- Carries the elbow motor's torque across a robot's forearm to the reducer on its other side.
- Datum: the reducer's face toward the motor, on the common axis.
- The reducer's input socket: bore 35 mm, from 6 to 58.2 mm behind the datum, with a 10 mm keyway. The shaft must slide in and float there.
- Motor shaft: 35 mm with a 10 mm key, coming from the other side; its end is 137 mm from the datum.
- A keyed sleeve, bore 35, joins the two. It lies from 104 to 188 mm, is screwed to the motor's shaft, and must bring this shaft out with the motor.
- A 44 mm shaft turns square to this one, 60 mm from the datum, with its axis 41 mm lower.
- Torque: 30 Nm lasting, 75 Nm peak, at up to 4,050 rpm.
- 40 a year.

The crossing shaft sets the diameter. Its top is 19 mm below this axis, so a radius of 17.5 clears it by 1.5 mm. At 35 mm the shaft also fits socket and sleeve without a step, and 75 Nm twist its plain section to only about 9 MPa.

It is turned from 42CrMo4 and ground, 192 mm long. One end stops 0.2 mm short of the socket's floor, the other 3 mm short of the motor's shaft, so neither pushes on a bearing.

The last 30 mm are ground to 35.06 for a press fit in the sleeve. The rest stays at 35 and slides into the socket.

Two key seats are milled 5 mm deep, for a 45 mm key in the socket and a 25 mm key in the sleeve. At peak the short one bears about 4.3 kN over 15 x 3 mm, or 95 MPa.

The model, in FreeCAD:

```python
"""A3 shaft, along z from its end in the socket toward the motor. The brief's datum lies at z = 58."""

import FreeCAD as App
import Part
from FreeCAD import Vector

X, Z = Vector(1, 0, 0), Vector(0, 0, 1)
ORIGIN = Vector(0, 0, 0)

EDGE = 0.5
SHAFT_D = 35
PRESSED_D = SHAFT_D + 0.06  # the ground diameter that is pressed into a bore: twice the bore's tolerance over it
A3_SHAFT_L = 135 + 125 - 65 + 58 - 6
A3_KEYS = [((10, 45, 5), 28), ((10, 25, 5), A3_SHAFT_L - 70)]  # (width, length, sunk), middle


def turned(outline):
    """A revolve about z, from an outline of (diameter, place)."""
    points = [Vector(d / 2, 0, z) for d, z in outline]
    face = Part.Face(Part.makePolygon(points + points[:1]))
    return face.revolve(ORIGIN, Z, 360)


def key_outline(width, length, middle, x):
    """A band with round ends along z, in the plane at x."""
    r = width / 2
    low, high = middle - (length - width) / 2, middle + (length - width) / 2
    a, b = Vector(x, -r, low), Vector(x, -r, high)
    c, d = Vector(x, r, high), Vector(x, r, low)
    return Part.Wire([
        Part.LineSegment(a, b).toShape(),
        Part.Arc(b, Vector(x, 0, high + r), c).toShape(),
        Part.LineSegment(c, d).toShape(),
        Part.Arc(d, Vector(x, 0, low - r), a).toShape(),
    ])


def cut_key_seat(shape, d, key, middle):
    width, length, sunk = key
    floor = d / 2 - sunk
    seat = Part.Face(key_outline(width, length, middle, floor)).extrude(X * (d - floor))
    return shape.cut(seat)


step, end = A3_SHAFT_L - 85, A3_SHAFT_L - 55
shaft = turned([
    (0, 0),
    (SHAFT_D - 2 * EDGE, 0),
    (SHAFT_D, EDGE),
    (SHAFT_D, step),
    (PRESSED_D, step),
    (PRESSED_D, end - EDGE),
    (PRESSED_D - 2 * EDGE, end),
    (0, end),
])
for key, middle in A3_KEYS:
    shaft = cut_key_seat(shaft, SHAFT_D, key, middle)

result = shaft
Part.show(result)
```
